- The glossy front of a robot's column, which visitors touch.
- Datum: middle of the display's lower lit edge, 275 mm above the floor. The face leans back 10°; s runs up it, in mm.
- Height: from 190 above the floor to a cover at 712. A 4 thick deck lies inside the foot, its underside at 190 and its front edge 8 ahead of the datum. A 3 thick rear shell meets it 112 behind the datum, where both are 372 wide at the foot and 290 at the top. The rear shell's edge is rebated inside for a lap, but for 16 at its gate, 580 above the floor.
- Glass: 256 × 506 × 2, s −68 to 438, with corners of radius 45 below and 12 above, flush; its flat touch lead passes rearward at x 0, s −22. Lit area: 230 × 410.
- Display front: 6.2 behind the face, with 2 of foam before it.
- Status light: 36 × 7 at s −47. Its circuit board, 70 × 20 with two 2.4 holes at x ±29, stands upright 4 behind the datum, 224 above the floor.
- Two cameras, each 71 × 14 with 2 of foam before it, and three eyes 25 apart: two imagers and a projector. One at x −58, s −25 looks squarely out. One at x 58, s −23.5, 10 deep, looks 25° below level. No light may pass between eyes.
- Fixing: brackets at x ±115, 214 and 700 above the floor, with their front faces 14 and 91 behind the datum.
- 1,000 a year.

The face must stay flat behind glued glass and take a gloss, so it is moulded in PC-ABS. The sides are 3 mm thick. The face is 4.2 mm, because the glass sits in a 2 mm recess and 2.2 mm must remain behind it.

The mould opens fore and aft, not square to the leaning face. The recess, the display window and the light's slot are therefore cut along that direction, and need no slides.

The camera that looks squarely out has three 10 mm ports. The other looks down, so flat foam on the face's back wouldn't seal it. A V-shaped hood is moulded there, with a flank square to its view for the foam, and 1.8 mm ribs that part the three eyes.

At the rear edge a 3 mm tongue, on the inner half of the wall, laps behind the other shell and hides the seam's gap. Four bosses take the brackets' tapping screws from inside, so none show, and two smaller ones hold the light's circuit board. The gate lies on the top edge, under the cover.

CAD program (build123d, mm):

```python
"""Front shell. Its origin lies on the floor, 192 behind the datum; y runs rearward and z up."""

import functools
import math
from build123d import *

WALL = 3
SEAM = 0.4
FULL = 0.73  # fullness of the corners in plan; 0.55 is a circle
BODY_FOOT, BODY_TOP, BODY_REAR = 190, 712, 212
LEAN, FACE_FLAT = 10, 131
PARTING_Y = -80
SIDE_DRAFT = 1.7
BODY_ROWS = [(170, 189, 40, 50, 3), (300, 171, 55, 52, 0.6), (450, 158, 78, 55, 0), (580, 151, 98, 58, 0), (712, 145, 118, 60, 0), (760, 143, 125, 61, 0)]
LAP, LAP_PLAY, LAP_BREAK = 3, 0.3, 16  # the half lap in the side seams, broken where the back shell is gated
SCREEN_W, SCREEN_H, SCREEN_Y, SCREEN_Z = 230, 410, -192, 275
FASCIA_W, FASCIA_FROM, FASCIA_TO, FASCIA_T, FASCIA_CORNERS = 256, -68, 438, 2, (45, 12)
FACE_WALL = 4.2
GASKET = 2
LIGHT_Z, LIGHT_W, LIGHT_H = 229, 36, 7
LIGHT_BOARD_Y = -188
LIGHT_BOARD_Z = 224
LIGHT_SCREW_X = 29
DEPTH_X = 58
DEPTH_S = -25
DEPTH_EYES = (-25, 0, 25)
DEPTH_PORT = 10
FLOOR_VIEW, FLOOR_LENS = 25, (-23.5, 10)  # the left camera, at x 58, looks so far below level; its lens up the face and behind it
HOOD_X, HOOD_WALL, HOOD_ROOT = (-35.5, -12.5, 12.5, 35.5), 1.8, 8  # the hood before it: the walls beside its three eyes, and how far its root lies below them
TAIL_AT = (0, -22)  # where the touch sensor's tail passes through the shell
SHELL_BOSSES = [(-178, 214), (-101, 700)]  # y of the seat, z
FLANGE_X = 115
SIDES = (1, -1)  # left, right
X, Y, Z = Vector(1, 0, 0), Vector(0, 1, 0), Vector(0, 0, 1)
PILOT = {2.2: 1.85, 2.9: 2.35, 3.9: 3.15}


def sin(degrees):
    return math.sin(math.radians(degrees))


def cos(degrees):
    return math.cos(math.radians(degrees))


def tan(degrees):
    return math.tan(math.radians(degrees))


def face_y(z):
    """Where the leaning front of the body lies at height z."""
    return SCREEN_Y + (z - SCREEN_Z) * tan(LEAN)


FACE = Plane((0, SCREEN_Y, SCREEN_Z), x_dir=X, z_dir=(0, -cos(LEAN), sin(LEAN)))  # origin at the lower edge of the lit area
FLOOR_EYE = Pos(DEPTH_X, FLOOR_LENS[0], -FLOOR_LENS[1]) * Rot(X=LEAN + FLOOR_VIEW)  # on the face


def rod(at, along, d, length):
    return Solid.make_cylinder(d / 2, length, Plane(at, z_dir=along))


def taper(at, along, d, length, draft=1.0):
    """A boss or core pin, d across at its tip and wider toward its root."""
    return Solid.make_cone(d / 2, d / 2 + length * tan(draft), length, Plane(at, z_dir=along))


def slab(x, y, z):
    """A block between two values on each axis."""
    x, y, z = sorted(x), sorted(y), sorted(z)
    return Solid.make_box(x[1] - x[0], y[1] - y[0], z[1] - z[0], Plane((x[0], y[0], z[0])))


def outline(plane, points):
    """A polygon; a third number rounds that corner."""
    with BuildSketch(plane) as shape:
        Polygon(*[p[:2] for p in points], align=None)
        for x, y, radius in (p for p in points if len(p) == 3):
            fillet(shape.vertices().sort_by_distance((x, y, 0))[0], radius)
    return shape.sketch


def both_sides(points):
    return points + [(-p[0], *p[1:]) for p in reversed(points)]


def rounded(z, w, h, radius, y=0):
    with BuildSketch(Plane.XY.offset(z)) as shape:
        with Locations((0, y)):
            RectangleRounded(w, h, radius)
    return shape.sketch


def plan(z, half, y0, y1, front, rear, inset=0.0, draft=0.0):
    """A level section with full corners. front, rear: half width of the flat, and y where the corner meets the side, which narrows rearward by draft."""
    half, y0, y1 = half - inset, y0 + inset, y1 - inset
    edges = [Edge.make_line((-front[0], y0, z), (front[0], y0, z)), Edge.make_line((rear[0], y1, z), (-rear[0], y1, z))]
    for side in SIDES:
        on_side = lambda y: Vector(side * (half - abs(y - front[1]) * tan(draft)), y, z)
        edges.append(Edge.make_line(on_side(front[1]), on_side(rear[1])))
        for (flat, y), end in ((front, y0), (rear, y1)):
            a, via, b = Vector(side * flat, end, z), on_side(end), on_side(y)
            edges.append(Edge.make_bezier(a, a + (via - a) * FULL, b + (via - b) * FULL, b))
    return Face(Wire(edges))


@functools.cache
def hull(t):
    """The tapered tower that this shell and the rear one are cut from; the face is thicker, for the glass's recess."""
    with BuildPart() as body:
        loft([plan(z, half, face_y(z) + t * (FACE_WALL / cos(LEAN) / WALL - 1), BODY_REAR + out, (FACE_FLAT, PARTING_Y), (flat, corner), t, SIDE_DRAFT)
              for z, half, corner, flat, out in BODY_ROWS])
    return body.part


def pane(w, s0, s1, lower, upper):
    """An outline on the face, from s0 to s1 up it, with the radii of its lower and upper corners."""
    return outline(Plane.XY, both_sides([(w / 2, s0, lower), (w / 2, s1, upper)]))


def on_face(shape, depth):
    """A recess or window in the leaning face, drawn along the mould's pull."""
    return Solid.extrude(Pos(Y=depth / cos(LEAN)) * FACE.location * shape.face(), -Y * 15)


def along_face(z):
    return (z - SCREEN_Z) / cos(LEAN)


FRONT_BOSSES = [(side * x, y, z, screw) for side in SIDES for x, y, z, screw in
                [(FLANGE_X, *SHELL_BOSSES[0], 3.9), (FLANGE_X, *SHELL_BOSSES[1], 3.9), (LIGHT_SCREW_X, LIGHT_BOARD_Y, LIGHT_BOARD_Z, 2.2)]]
GATE_Z = BODY_ROWS[3][0]


def hood(x0, x1, t):
    """A V-shaped pocket in the face, t inside its back. The floor camera's gasket presses on its upper flank, and ribs part the three eyes,
    so that the glass can't throw the projector's light into an imager"""
    slant = LEAN + FLOOR_VIEW
    root = (FLOOR_EYE * Pos(0, -HOOD_ROOT, GASKET)).position + Z * t / cos(slant)
    deep = -root.Z - FASCIA_T / 2
    spread, draft = deep / tan(slant), deep * tan(2)
    ends = [Wire.make_polygon([FACE.from_local_coords(root + p) for p in ((x + inward * draft, 0, 0), (x, spread, deep), (x, -spread, deep))]) for x, inward in ((x0, 1), (x1, -1))]
    return Solid.make_loft(ends, True)


def lap(y, t, long, gap):
    """The wall's section at the side seams, from t inside the skin, drawn rearward from y"""
    rim = (hull(t) - hull(WALL + 1 if y > PARTING_Y else WALL)) & slab((-300, 300), (y, y + 1), (BODY_FOOT, BODY_TOP))
    rim -= slab((-300, 300), (-300, 300), (GATE_Z - gap / 2, GATE_Z + gap / 2))
    return [Solid.extrude(face, Y * long) for face in rim.faces().filter_by(Plane.XZ).group_by(Axis.Y)[0]]


with BuildPart() as part:
    add(hull(0))
    add(slab((-300, 300), (-300, PARTING_Y - SEAM / 2), (BODY_FOOT, BODY_TOP)), mode=Mode.INTERSECT)
    add(hull(WALL), mode=Mode.SUBTRACT)
    add(lap(PARTING_Y - SEAM / 2, WALL / 2 + LAP_PLAY / 2, LAP, LAP_BREAK + 1))
    for x, y, z, screw in FRONT_BOSSES:
        long = y - face_y(z) - FACE_WALL
        add(taper((x, y, z), -Y, 2 * screw, long + 1))
        add(taper((x, y - long - 0.3, z), Y, PILOT[screw] - 0.2, long + 1, 0.5), mode=Mode.SUBTRACT)
    add(hood(HOOD_X[0] - HOOD_WALL / 2, HOOD_X[-1] + HOOD_WALL / 2, 0))
    add([hood(x0 + HOOD_WALL / 2, x1 - HOOD_WALL / 2, HOOD_WALL) for x0, x1 in zip(HOOD_X, HOOD_X[1:])], mode=Mode.SUBTRACT)
    add(on_face(pane(FASCIA_W + 1, FASCIA_FROM - 0.9, FASCIA_TO + 0.5, *FASCIA_CORNERS), FASCIA_T), mode=Mode.SUBTRACT)
    add(on_face(pane(SCREEN_W + 1, -1.3, SCREEN_H + 0.5, 1, 1), 6), mode=Mode.SUBTRACT)
    light = along_face(LIGHT_Z)
    add(on_face(pane(LIGHT_W + 0.6, light - LIGHT_H / 2 - 1.1, light + LIGHT_H / 2 + 0.3, 3, 3), 6), mode=Mode.SUBTRACT)
    # a port for each eye of the depth cameras, and a slot for the touch sensor's tail
    add([on_face(Pos(x - DEPTH_X, DEPTH_S - 0.5) * Face(Wire.make_circle(DEPTH_PORT / 2)), 6) for x in DEPTH_EYES], mode=Mode.SUBTRACT)
    add([rod((FACE.location * FLOOR_EYE * Pos(x, 0, GASKET)).position + Y * DEPTH_PORT / 2, -Y, DEPTH_PORT, 15) for x in DEPTH_EYES], mode=Mode.SUBTRACT)
    add(on_face(Pos(TAIL_AT) * rounded(0, 24, 6, 2), 6), mode=Mode.SUBTRACT)

result = part.part
```
